Two side plates hold the pilot's camera in the nose of a quadcopter, one each side, and carry the front of the top plate. The same part should fit left and right; 1,000 a year.

Datum: the deck's top face for height, x toward the tail, in mm. The top plate is 24 above the deck. Both are fastened to the part by M3 screws on vertical axes at x −94 and −58, which reach 5 into it. The part is centred on those axes, 13.5 from the aircraft's centre line.

The camera is 19 wide and tilts about x −95, height 11.5. Its lens reaches 15 ahead of that axis and should be shielded from knocks. On each side a rubber insert holds it: a long hexagon, 21 × 11.5 with 1.6 corner radii, 4.5 deep, with a 1 mm flange against the part's inner face.

A hard climb with full load puts up to 25 N on each part. Keep it light.

The part is post, camera holder and bumper in one. I mill it from 6061-T6, 6 mm thick, which leaves 1.5 mm of metal on each side of an M3 thread, and anodise it.

It stands the full 24 mm between deck and top plate. The rear M3 threads run 7 mm into both edges. The front ones open into the insert's window after 5.75 mm below and 6.75 mm above, so the screws' 5 mm still stop short of the rubber. The rear screw axis is drilled right through.

A window in the insert's shape goes through the plate, so the part has no inner or outer side and fits left and right. The front edge reaches x −115 near the deck and slopes back above, so the middle of a level lens stays about 2 mm behind it.

Three slanted slots, 2.4 mm wide, remove metal between the window and the rear screws. The rear edge is cut back with a 10 mm corner radius, which a large cutter clears quickly. A shallow groove on both faces runs round the window's front and top; where it crosses the upper front thread, 0.9 mm of wall remains.

The model, in build123d:

```python
"""Camera cheek. Lies flat, with y up the aircraft; it also serves as the two front standoffs of its side."""

from build123d import *

BASE = (Align.CENTER, Align.CENTER, Align.MIN)
DECK_GAP = 24
WINDOW_R = 1.5
CHEEK_SCREWS_X = (-94, -58)
CHEEK_T = 6
CHEEK = [(-114, 0), (-115.5, 3), (-108.5, 21), (-103, DECK_GAP), (-43, DECK_GAP), (-52, 14), (-52, 0)]  # (x, height)
CHEEK_SLOTS = [(-80.5, 12.5, 12), (-73.5, 14, 10.5), (-66.5, 15.5, 9)]  # x, height, length
SLOT_W, SLOT_ANGLE, CHEEK_R, CHEEK_THREAD = 2.4, 70, 1.6, 7
CHEEK_THROAT_R = 10  # the rear edge's corner takes the roughing cutter
SEAM, SEAM_W, SEAM_DEEP = [(-108.5, 5), (-103.5, 19), (-87, 19)], 1.5, 0.6  # the groove round the insert
CAMERA_X = -95
CAMERA_UP = 11.5
INSERT_L = 21
INSERT_H = 11.5


def rounded(points, radius):
    with BuildSketch(mode=Mode.PRIVATE) as shape:
        Polygon(*points, align=None)
        fillet(shape.vertices(), radius)
    return shape.sketch


def symmetric(half, radius):
    return rounded([(x, -y) for x, y in half] + [(x, y) for x, y in half[::-1] if y], radius)


def lozenge(x, length, width, radius=WINDOW_R):
    """A long hexagon with pointed ends."""
    end, side = length / 2, length / 2 - 0.4 * width
    return symmetric([(x - end, 0), (x - side, width / 2), (x + side, width / 2), (x + end, 0)], radius)


with BuildPart() as cheek:
    with BuildSketch() as outline:
        Polygon(*CHEEK[::-1], align=None)
        fillet(outline.vertices().sort_by_distance(CHEEK[-2])[0], CHEEK_THROAT_R)
        fillet([v for v in outline.vertices() if (v.X, v.Y) in CHEEK], CHEEK_R)
        with Locations((0, CAMERA_UP)):
            add(lozenge(CAMERA_X, INSERT_L, INSERT_H, CHEEK_R), mode=Mode.SUBTRACT)
        for x, up, length in CHEEK_SLOTS:
            with Locations((x, up)):
                SlotOverall(length, SLOT_W, rotation=SLOT_ANGLE, mode=Mode.SUBTRACT)
    extrude(amount=CHEEK_T / 2, both=True)
    with BuildSketch(Plane.XY.offset(CHEEK_T / 2 - SEAM_DEEP), Plane.XY.offset(-CHEEK_T / 2)):
        for start, end in zip(SEAM, SEAM[1:]):
            SlotCenterPoint((Vector(start) + Vector(end)) / 2, end, SEAM_W)
    extrude(amount=SEAM_DEEP, mode=Mode.SUBTRACT)
    for x in CHEEK_SCREWS_X:
        with Locations(Location((x, 0, 0), (-90, 0, 0)), Location((x, DECK_GAP, 0), (90, 0, 0))):
            Cylinder(1.5, CHEEK_THREAD, align=BASE, mode=Mode.SUBTRACT)
    with Locations(Location((CHEEK_SCREWS_X[1], 0, 0), (-90, 0, 0))):
        Cylinder(2.5 / 2, DECK_GAP, align=BASE, mode=Mode.SUBTRACT)

result = cheek.part
```
